- Left half of a model aircraft's fin and the foot that joins it to the tail boom; glued to the right half at y = 0. Datum: foot's nose, x aft, z above ground.
- Boom: 20 mm, at z = 38, from the front to x = 158.
- Fin spar: 6 mm tube from (106, 21) to (203, 255).
- Tailplane seat on top at z = 258; its 24 x 10 mm sleeve reaches 32 mm down round the spar at x = 196. Its keel, two 8.6 mm screw bosses at x = 177 and 215 with a rib between them, reaches 5.5 mm down.
- Rudder: 14 mm thick, hinged in this half's outer skin at x = 240; hinge points at z = 85, 145 and 205.
- Servo, fitted from the right at x = 186, z = 107, reaches 3.8 mm into this half.
- Two leads run from the boom, one to the servo and one to a socket at x = 229 in the top.
- Skid: 3 mm plate under the foot, x = 172 to 208.
- About 7 N of side load at 20 m/s. 3,000 a year.

Nearly everything in this fin lies on its centre plane, so splitting it there lets each EPO foam half carry about half of most beds. The parts are laid in and the halves glued round them, with three tapered pegs for alignment.

The spar does the bending: 7 N about 110 mm above the boom is 0.8 N m, some 45 MPa if the tube is 6 x 4 mm. The foam gives shape and glue area. The foot reaches up to 25 mm to the side, which leaves at most 15 mm of foam beside the boom.

The fin is about 11 mm thick on this side, so roughly 7 mm of skin covers the servo's recess and the outer face stays closed there. It thickens to 12 mm at the top to support the seat. A channel 7 mm wide, half of it in this shell, takes the leads up behind the spar.

The three hinge pockets are moulded in the outer skin, and their slanting holes are drilled afterwards.

The part in build123d (millimetres):

```python
"""Left fin shell."""

import math
from bisect import bisect
from functools import cache
from itertools import accumulate
from build123d import *

GLUE = 0.1  # room for glue round what is bedded in foam
PEG_D, PEG_H = 8, 4
BOOM_X = 430
BOOM_Z = 38
BOOM_L = 700
BOOM_D = 20
EDGE = 3.2
FIN_X = 972
FOOT_ROWS = [
    (0, 14, 23, 54, 38, 2.0, 2.0, 0),
    (10, 18, 19, 60, 39, 2.0, 2.0, 0),
    (38, 23, 14, 67, 39, 2.2, 2.4, 0),
    (83, 25, 12, 73, 40, 2.2, 2.5, 0),
    (148, 23, 14, 73, 41, 2.2, 2.5, 0),
    (218, 16, 21, 66, 42, 2.2, 2.3, 0),
    (248, 10, 29, 58, 43, 2.0, 2.0, 0),
    (258, 4, 37, 49, 43, 2.0, 2.0, 0),
]
HALF_FOIL = [(1, 0.71), (0.9, 0.79), (0.78, 0.88), (0.63, 0.965), (0.47, 1), (0.31, 0.955), (0.16, 0.78), (0.08, 0.59), (0.025, 0.35)]
SYMMETRIC = [*HALF_FOIL, (0, 0), *[(s, -t) for s, t in HALF_FOIL[::-1]]]  # NACA 00 series
FIN_HINGE, FIN_KNEE, FIN_END, RUDDER_T, FIN_TOP = 240, 228, 316, 14, 258
FIN_SLOPE = (RUDDER_T - EDGE) / 2 / (FIN_END - FIN_HINGE)
FIN_ROWS = [(z, nose, FIN_KNEE, FIN_END, 0, half, RUDDER_T / 2 + FIN_SLOPE * (FIN_HINGE - FIN_KNEE)) for z, nose, half in ((48, 30, 20), (62, 52, 17), (72, 68, 14), (88, 84, 12), (160, 122, 11), (228, 159, 10), (246, 165, 10.5), (FIN_TOP, 162, 12))]
RUDDER_Z = 128  # its horn
FIN_SPAR, FIN_SPAR_D = ((106, 21), (203, 255)), 6  # from both walls of the boom into the seat's sleeve
TAIL_SOCKET_X = 229  # the elevator's socket stands in the fin's top, its mouth flush with the seat
FIN_WAY, FIN_WAY_W = [(150, BOOM_Z), (180, BOOM_Z), (209, 68), (209, 204), (TAIL_SOCKET_X, 230), (TAIL_SOCKET_X, 242)], 7  # for the leads
FIN_PEGS = [(100, 88), (150, 190), (226, 44)]
SKID, SKID_T = [(172, 26), (172, 17), (186, 11), (202, 9), (207, 11), (208, 30)], 3
SEAT_T = 2.5
SEAT_SCREWS = (177, 215)
KEEL_W = 8.6
KEEL_H = 5.5
SLEEVE, SLEEVE_WALL = (20, FIN_SPAR_D + 0.1, 32), 2  # the slot under the seat in which the spar is potted: length, width, depth
HINGE_GAP = 0.5
HINGE_D = 2.5
HINGE_ARM = 17
HINGE_DIVE, HINGE_POCKET = 20, (5.5, 4, 2.2)  # angle of each arm to the skin; room of the knuckle along, across and under the arm
HINGE_HOLE_D, HINGE_HOLE_L, DRILL_POINT = HINGE_D + 2 * GLUE, HINGE_ARM + 0.3, 118
RUDDER_HINGES = (-43, 17, 77)
HORN_R = 24.5
ARM_R = 15.2
LINK_L = 54
SERVO_DEEP = HORN_R - ARM_R
ROD_STEP = 7.2
ROD_Y = -3.6
SERVO_L = 22.8
SERVO_W = 12.2
SERVO_EARS = 32.3
SERVO_EAR_T = 2.5
SERVO_UP = 6.8
SERVO_DOWN = 15.9
SERVO_AXIS = 6.1
SERVO_ARM = 14.25
SERVO_LEAD = -11.9
SERVO_Y = ROD_Y - ROD_STEP / 2 - SERVO_ARM
LEAD_SOCKET = (10.6, 4.4, 17)
SOCKET_X = -42
SOCKET_Y = -54
UP = (Align.CENTER, Align.CENTER, Align.MIN)
RIGHT = (0, 1, 0)
RUDDER_LINK = Location((FIN_HINGE, -RUDDER_T / 2, RUDDER_Z), (90, 0, 0))


def resample(rows, count):
    """Rows at even steps, on curves that pass through the given ones without overshoot."""
    steps = [math.hypot(b[0] - a[0], max(abs(v - u) for u, v in zip(a[1:5], b[1:5]))) for a, b in zip(rows, rows[1:])]
    rates = [[(v - u) / h for u, v in zip(a, b)] for a, b, h in zip(rows, rows[1:], steps)]
    slopes = [rates[0], *([2 * p * q / (p + q) if p * q > 0 else 0 for p, q in zip(a, b)] for a, b in zip(rates, rates[1:])), rates[-1]]
    out = []
    for i in range(count):
        s, k = i * sum(steps) / (count - 1), 0
        while k < len(steps) - 1 and s > steps[k]:
            s, k = s - steps[k], k + 1
        t, h = s / steps[k], steps[k]
        out.append([(1 + 2 * t) * (1 - t) ** 2 * a + t * (1 - t) ** 2 * h * p + t * t * (3 - 2 * t) * b + t * t * (t - 1) * h * q for a, b, p, q in zip(rows[k], rows[k + 1], slopes[k], slopes[k + 1])])
    return out


def pear(row, whole):
    """A pear-shaped section across X, whole or its right half."""
    x, half, low, high, widest, above, below, neck = row
    fine = []
    for k in range(401):
        turn = math.pi * (k / 400 - 0.5)
        power, rise = (2 / above, high - widest) if turn > 0 else (2 / below, low - widest)
        up, out = abs(math.sin(turn)) ** power, math.cos(turn) ** power if 0 < k < 400 else 0
        s = min(up / 0.8, 1) * (turn > 0)
        fine.append(Vector(x, half * out * (1 - neck * s * s * (3 - 2 * s)), widest + rise * up))
    run = [0, *accumulate((b - a).length for a, b in zip(fine, fine[1:]))]
    spots = [(bisect(run, s := run[-1] * k / 16) - 1, s) for k in range(1, 16)]
    points = [fine[0], *(fine[i] + (fine[i + 1] - fine[i]) * ((s - run[i]) / (run[i + 1] - run[i])) for i, s in spots), fine[-1]]
    flank = Edge.make_spline(points, [Vector(0, way * run[-1] / 16, 0) for way in (1, -1)], parameters=list(range(17)), scale=False)
    return Face(Wire([flank, flank.mirror(Plane.XZ) if whole else Edge.make_line(points[-1], points[0])]))


def pear_body(rows, count, whole=False):
    with BuildPart() as body:
        loft([pear(row, whole) for row in resample(rows, count)])
    return body.part


def foil_edges(row, shape, upright=False):
    """An aerofoil's nose curve, lower run, trailing edge and upper wedge; across Y, or across Z if upright."""
    station, nose, knee, tail, low, thick, at_knee = row
    place = lambda x, h: Vector(x, low + h, station) if upright else Vector(x, station, low + h)
    points = [place(nose + (knee - nose) * s, t * (thick * (1 - s**3) + at_knee / shape[0][1] * s**3)) for s, t in shape]
    under = -EDGE / 2 if shape is SYMMETRIC else 0
    top, bottom = place(tail, under + EDGE), place(tail, under)
    run = [0, *accumulate(math.hypot(b[0] - a[0], (b[1] - a[1]) / 8) for a, b in zip(shape, shape[1:]))]
    ways = [(points[0] - top).normalized() * (knee - nose), (bottom - points[-1]).normalized() * (knee - nose)]
    return [Edge.make_spline(points, ways, parameters=run, scale=False), Edge.make_line(points[-1], bottom), Edge.make_line(bottom, top), Edge.make_line(top, points[0])]


def foils(rows, shape, upright=False):
    return [Face(Wire(foil_edges(row, shape, upright))) for row in rows]


def outline(points, corner=0):
    """A sketch through points, with round corners."""
    with BuildSketch() as sketch:
        turn = sum(a[0] * b[1] - b[0] * a[1] for a, b in zip(points, [*points[1:], points[0]]))
        Polygon(*(points if turn > 0 else points[::-1]), align=None)
        if corner:
            fillet(sketch.vertices(), corner)
    return sketch.sketch


def grown(sketch):
    """A sketch with room for glue all round."""
    with BuildSketch() as bed:
        add(sketch)
        offset(amount=GLUE)
    return bed.sketch


def side_prism(sketch, y0, y1):
    """A side view, extruded from y0 to y1."""
    with BuildPart() as prism:
        extrude(Plane.XZ.offset(-y0) * sketch, y1 - y0, dir=RIGHT)
    return prism.part


def plan_prism(sketch, z0, z1):
    """A plan, extruded from z0 to z1."""
    with BuildPart() as prism:
        extrude(Plane.XY.offset(z0) * sketch, z1 - z0, dir=(0, 0, 1))
    return prism.part


def block(x0, x1, y0, y1, z0, z1):
    return Solid.make_box(x1 - x0, y1 - y0, z1 - z0, Plane((x0, y0, z0)))


def rod(start, end, d):
    way = Vector(end) - Vector(start)
    return Solid.make_cylinder(d / 2, way.length, Plane(start, z_dir=way))


def groove(points, width):
    """A sketch of a channel along points."""
    with BuildSketch() as sketch:
        for a, b in zip(points, points[1:]):
            with Locations(((a[0] + b[0]) / 2, (a[1] + b[1]) / 2)):
                SlotCenterToCenter(math.dist(a, b), width, math.degrees(math.atan2(b[1] - a[1], b[0] - a[0])))
    return sketch.sketch


def pegs(places, socket=False):
    """Tapered pegs of a left shell, or their sockets in the right one."""
    more = GLUE * socket
    return [Solid.make_cone(PEG_D / 2 + more, PEG_D / 2 - 0.7 + more, PEG_H + 2 * more, Plane((x, 0, z), z_dir=RIGHT)) for x, z in places]


def servo_pocket(link):
    """The bed of a servo that lies on its side, with its ears, the well of its arm, the notch of its lead and the bed of its plug."""
    mid = SERVO_AXIS - SERVO_L / 2
    with BuildPart() as pocket:
        with BuildSketch(Plane((-LINK_L, SERVO_Y, SERVO_W / 2 + GLUE - SERVO_DEEP))):
            with Locations((mid, (SERVO_UP - SERVO_DOWN) / 2)):
                Rectangle(SERVO_L + 2 * GLUE, SERVO_UP + SERVO_DOWN + 2 * GLUE)
            with Locations((mid, SERVO_EAR_T / 2)):
                Rectangle(SERVO_EARS + 2 * GLUE, SERVO_EAR_T + 2 * GLUE)
            with Locations((0, SERVO_UP + 6.5)):
                RectangleRounded(30, 13, 2)
            with Locations((SERVO_AXIS + 3, SERVO_LEAD)):
                RectangleRounded(12, 9, 2)
        extrude(amount=-24)
        with BuildSketch(Plane((SOCKET_X, SOCKET_Y + 5, LEAD_SOCKET[1] / 2 + GLUE - SERVO_DEEP))):
            RectangleRounded(LEAD_SOCKET[0] + 2 * GLUE, 38, 2)
        extrude(amount=-20)
    return link * pocket.part


def on_skin(slope):
    """The hinged skin, in the linkage's frame."""
    return Rot(0, math.degrees(math.atan(slope)), 0)


def hinge_arm_place(slope, y, way):
    """A hinge point's arm along X, in the linkage's frame: aft into the surface (way 1), or forward into its panel (-1)."""
    return on_skin(slope) * Pos(0, y) * Rot(0, 0, 90 - 90 * way) * Rot(0, HINGE_DIVE, 0)


def hinge_pockets(slope, places, way, link=Location()):
    """Moulded room for the knuckles, with a wall square to each arm for the drill."""
    length, width, under = HINGE_POCKET
    arm = hinge_arm_place(slope, 0, way)
    low, high = ((arm * Pos(length, 0, z)).position for z in (-under, 6))
    side = outline([(0, -under / math.cos(math.radians(HINGE_DIVE) + way * math.atan(slope))), (low.X, low.Z), (high.X, high.Z), (0, high.Z)])
    return [link * side_prism(side, y - width / 2, y + width / 2) for y in places]


def hinge_holes(slope, places, way, link=Location()):
    r = HINGE_HOLE_D / 2
    with BuildPart() as hole:
        with BuildSketch():
            Polygon((HINGE_POCKET[0] - 1, 0), (HINGE_HOLE_L + r / math.tan(math.radians(DRILL_POINT / 2)), 0), (HINGE_HOLE_L, r), (HINGE_POCKET[0] - 1, r), align=None)
        revolve(axis=Axis.X)
    return [link * hinge_arm_place(slope, y, way) * hole.part for y in places]


@cache
def fin_outside():
    """The right half of the fin and its foot."""
    with BuildPart() as fin:
        loft(foils(resample(FIN_ROWS, 40), SYMMETRIC, upright=True))
        add(block(0, FIN_HINGE - HINGE_GAP, 0, 30, 0, 300), mode=Mode.INTERSECT)
        add(pear_body(FOOT_ROWS, 20))
    return fin.part


def keel_bed():
    with BuildSketch() as plan:
        with Locations((sum(SEAT_SCREWS) / 2, 0)):
            SlotCenterToCenter(SEAT_SCREWS[1] - SEAT_SCREWS[0], KEEL_W + 2 * GLUE)
    return plan.sketch


def sleeve_plan(more=0):
    with BuildSketch() as plan:
        with Locations((sum(SEAT_SCREWS) / 2, 0)):
            RectangleRounded(SLEEVE[0] + 2 * more, SLEEVE[1] + 2 * more, 1 + more)
    return plan.sketch


@cache
def fin_hollows():
    """The beds of boom, spar, seat, skid, leads and the elevator's socket, across the joint face."""
    (x0, z0), (x1, z1) = FIN_SPAR
    with BuildPart() as hollows:
        add(rod((-5, 0, BOOM_Z), (BOOM_X + BOOM_L - FIN_X + 0.5, 0, BOOM_Z), BOOM_D + 2 * GLUE))
        add(rod((x0, 0, z0), (x1, 0, z1), FIN_SPAR_D + 2 * GLUE))
        add(side_prism(groove(FIN_WAY, FIN_WAY_W), -FIN_WAY_W / 2, FIN_WAY_W / 2))
        add(block(FIN_HINGE + SOCKET_X - 3, FIN_WAY[2][0], -FIN_WAY_W / 2, FIN_WAY_W / 2 + 1.5, FIN_WAY[2][1] - 14, RUDDER_Z + SERVO_Y + SERVO_LEAD + 4))
        add(plan_prism(keel_bed(), FIN_TOP - KEEL_H - GLUE, FIN_TOP + 2))
        add(plan_prism(sleeve_plan(SLEEVE_WALL + GLUE), FIN_TOP - SLEEVE[2] - GLUE, FIN_TOP + 2))
        with Locations((TAIL_SOCKET_X, 0, FIN_TOP + SEAT_T - LEAD_SOCKET[2] - GLUE)):
            Box(LEAD_SOCKET[0] + 2 * GLUE, LEAD_SOCKET[1] + 2 * GLUE, LEAD_SOCKET[2], align=UP)
        add(side_prism(grown(outline(SKID, 1.5)), -SKID_T / 2 - GLUE, SKID_T / 2 + GLUE))
        add(servo_pocket(RUDDER_LINK))
    return hollows.part


with BuildPart() as shell:
    add(fin_outside())
    mirror(about=Plane.XZ, mode=Mode.REPLACE)
    add([fin_hollows(), *hinge_pockets(FIN_SLOPE, RUDDER_HINGES, -1, RUDDER_LINK)], mode=Mode.SUBTRACT)
    add(hinge_holes(FIN_SLOPE, RUDDER_HINGES, -1, RUDDER_LINK), mode=Mode.SUBTRACT)
    add(pegs(FIN_PEGS))

result = shell.part
```
